One screw has two jobs on a model car's steering servo: it clamps the plastic horn to the output shaft, and it offers a ball for a light strut on the same axis.

Heights are from the horn's clamping seat. The seat is a recess 6.6 mm across and 0.7 mm deep, with a 3.2 mm hole. The shaft's M3 × 0.5 thread starts 1.1 mm below the seat and is 6 mm deep. The strut's socket takes a standard 4.8 mm ball, is 5 mm thick and centred on it, and must clear the horn. It pulls sideways with up to 10 N. Nothing may rise above 10 mm. Owners undo the screw with a 2 mm hex key. Dust and splashes; 20,000 a year.

The hex key can only come from above, so the socket goes into the ball itself. The ball is cut flat at 7.1 mm, which leaves a face wide enough for a 2 mm hexagon, 2 mm deep. The socket ends above the neck and does not weaken it.

The ball's centre is at 5.4 mm, so the strut's underside stays 2.2 mm above the horn. The 3 mm neck sees 10 N × 4.7 mm / 2.65 mm³ = 18 MPa.

A flange of 6.4 × 0.7 mm fills the recess and spreads the clamping force on the plastic. The shank is 6 mm long: 4.9 mm of it enters the shaft, and 1.1 mm of thread depth remains below its tip.

The blank is cold-headed from 23MnB4 with flange and socket, and the thread is rolled. Ball and neck undercut each other, so they are turned afterwards. Hardening and nickel plating follow, against wear and splashes.

CAD program (OpenSCAD, mm):

```openscad
// Ball stud screw. The horn screw: its flange, from z = 0, clamps the horn, and its head is a ball.

$fn = 96;
eps = 0.01;

LEAD_IN = 0.3;
HORN_THREAD_D = 3.0;

FLANGE_D = 6.4;
FLANGE = 0.7;
STUD_NECK_D = 3.0;
BALL_D = 4.8;  // the ball takes a standard 4.8 ball link
BALL_Z = 5.4;
STUD_TOP = 7.1;

STUD_SOCKET = 2.0;
STUD_SOCKET_DEPTH = 2.0;
STUD_LENGTH = 6.0;

shank = HORN_THREAD_D / 2;
neck = STUD_NECK_D / 2;

// The half section of the stud, as (radius, z).
module half_section() {
    intersection() {
        translate([0, BALL_Z]) circle(d = BALL_D);
        square([BALL_D, STUD_TOP]);
    }
    polygon([
        [0, -STUD_LENGTH],
        [shank - LEAD_IN, -STUD_LENGTH],
        [shank, LEAD_IN - STUD_LENGTH],
        [shank, 0],
        [FLANGE_D / 2, 0],
        [FLANGE_D / 2, FLANGE],
        [neck, FLANGE],
        [neck, BALL_Z],
        [0, BALL_Z]
    ]);
}

// The hex socket, STUD_SOCKET across its flats.
module socket() {
    translate([0, 0, STUD_TOP - STUD_SOCKET_DEPTH])
        cylinder(h = STUD_SOCKET_DEPTH + eps, r = STUD_SOCKET / 2 / cos(30), $fn = 6);
}

difference() {
    rotate_extrude() half_section();
    socket();
}
```
